A servo motor stands out of the side of a robot's elbow, and this cover encloses it against dust, overspray and weld spatter. It seats on a flat ring of the cast housing, 141 to 153 mm across, with six bosses on a 141 mm circle, the first at 45°, each tapped M4 at least 10 mm deep.

From that face the motor's body reaches 55 mm out within a radius of 52 mm, and its slimmer encoder ends at 87 mm; two cable plugs on its side need air round them. The cover comes off to change the motor or to grease the reducer, with straight tools from outside, and must be smooth enough to wipe clean; 200 are needed a year.

A deep, closed, rounded shell at 200 a year suits a sand casting. I use A356 with 4 mm walls and 1.2° of draft, and machine only the rim and the screw holes.

The shape follows the motor. The skirt is 152 mm across and runs straight for 62 mm, past the motor's body. From there it tapers to a 104 mm crown, since only the encoder and its plug are left inside. At 108 mm high it leaves 17 mm beyond the encoder.

The screws must be reached from outside along the cover, but screws over its full height would be very long. So six flutes, 12 mm wide at their lower end, run down the skirt and end in seats 22 mm above the rim, where M4 × 30 screws do. Inside, the flutes' walls come in to about 58 mm from the axis, still clear of the motor's 52.

The rim, 72 to 76 mm in radius, lies wholly on the housing's ring and is bedded in liquid gasket.

The model, in FreeCAD:

```python
"""Elbow cap."""

import math
import FreeCAD as App
import Part
from FreeCAD import Vector

PRINT = 25
DRAFT = 1.2  # cast walls lean from their parting
SLOPE = math.tan(math.radians(DRAFT))
CAP_STOCK = 2
CLEAR = 4.5
SEAT = 8


def ring(count, circle, start=0):
    turns = [math.radians(start + 360 * k / count) for k in range(count)]
    return [Vector(circle / 2 * math.cos(a), circle / 2 * math.sin(a), 0) for a in turns]


# A round cast cap with a chamfered crown, its screws sunk in flutes.
radius, skirt, crown, height, wall = 76, 62, 52, 108, 4
spots = ring(6, 141, 45)
seat, flute_width = 22, 12
rim = radius - skirt * SLOPE


def outline(*corners):
    """A polygon; a third number rounds that corner."""
    points = [Vector(c[0], 0, c[1]) for c in corners]
    starts, ends, arcs = [], [], {}
    for k, corner in enumerate(corners):
        p = points[k]
        if len(corner) == 3:
            r = corner[2]
            back = (points[k - 1] - p).normalize()
            ahead = (points[(k + 1) % len(points)] - p).normalize()
            half = back.getAngle(ahead) / 2
            reach = r / math.tan(half)
            middle = p + (back + ahead).normalize() * (r / math.sin(half) - r)
            starts.append(p + back * reach)
            ends.append(p + ahead * reach)
            arcs[k] = Part.Arc(starts[k], middle, ends[k]).toShape()
        else:
            starts.append(p)
            ends.append(p)
    edges = []
    for k in range(len(points)):
        edges.append(Part.LineSegment(ends[k - 1], starts[k]).toShape())
        if k in arcs:
            edges.append(arcs[k])
    return Part.Face(Part.Wire(edges))


def spun(*corners):
    """Revolves (radius, level) corners about the Z axis."""
    return outline(*corners).revolve(Vector(0, 0, 0), Vector(0, 0, 1), 360)


def slot(start, end, width, level):
    r = width / 2
    along = (end - start).normalize() * r
    side = Vector(-along.y, along.x, 0)
    up = Vector(0, 0, level)
    a, b = start + up, end + up
    return Part.Wire([
        Part.LineSegment(a - side, b - side).toShape(),
        Part.Arc(b - side, b + along, b + side).toShape(),
        Part.LineSegment(b + side, a + side).toShape(),
        Part.Arc(a + side, a - along, a - side).toShape(),
    ])


def flute(spot, width, start, end):
    """A slot open to the outside, narrowing by the draft from one level down to another."""
    outer = spot + Vector(spot).normalize() * 30
    narrow = width - 2 * (start - end) * SLOPE
    return Part.makeLoft([slot(spot, outer, width, start), slot(spot, outer, narrow, end)], True, True)


def cap_skin():
    skin = spun((0, 0), (radius, 0), (rim, skirt, 6), (crown, height, 5), (0, height))
    width = flute_width + 2 * (height - seat) * SLOPE
    return skin.cut([flute(spot, width, height + 1, seat + 2) for spot in spots])


def cap_room():
    """The core: the hollow of the cap, with a boss behind each flute."""
    low = -CAP_STOCK - PRINT
    bevel = math.atan2(rim - crown, height - skirt)
    room = spun(
        (0, low),
        (radius - wall - 2, low),
        (radius - wall, -CAP_STOCK),
        (rim - wall, skirt - wall * math.tan(bevel / 2), 3),
        (crown - wall * math.tan(math.pi / 4 - bevel / 2), height - wall, 3),
        (0, height - wall),
    )
    width = flute_width + 2 * wall + 2 * height * SLOPE
    return room.cut([flute(spot, width, height, low - 1) for spot in spots])


def cap_holes():
    holes = []
    for spot in spots:
        holes.append(Part.makeCylinder(SEAT / 2, 2.5, spot + Vector(0, 0, seat)))
        holes.append(Part.makeCylinder(CLEAR / 2, seat + 1.3, spot - Vector(0, 0, 1)))
    return holes


part = cap_skin().cut(cap_room())
for hole in cap_holes():
    part = part.cut(hole)

result = part.removeSplitter()
Part.show(result)
```
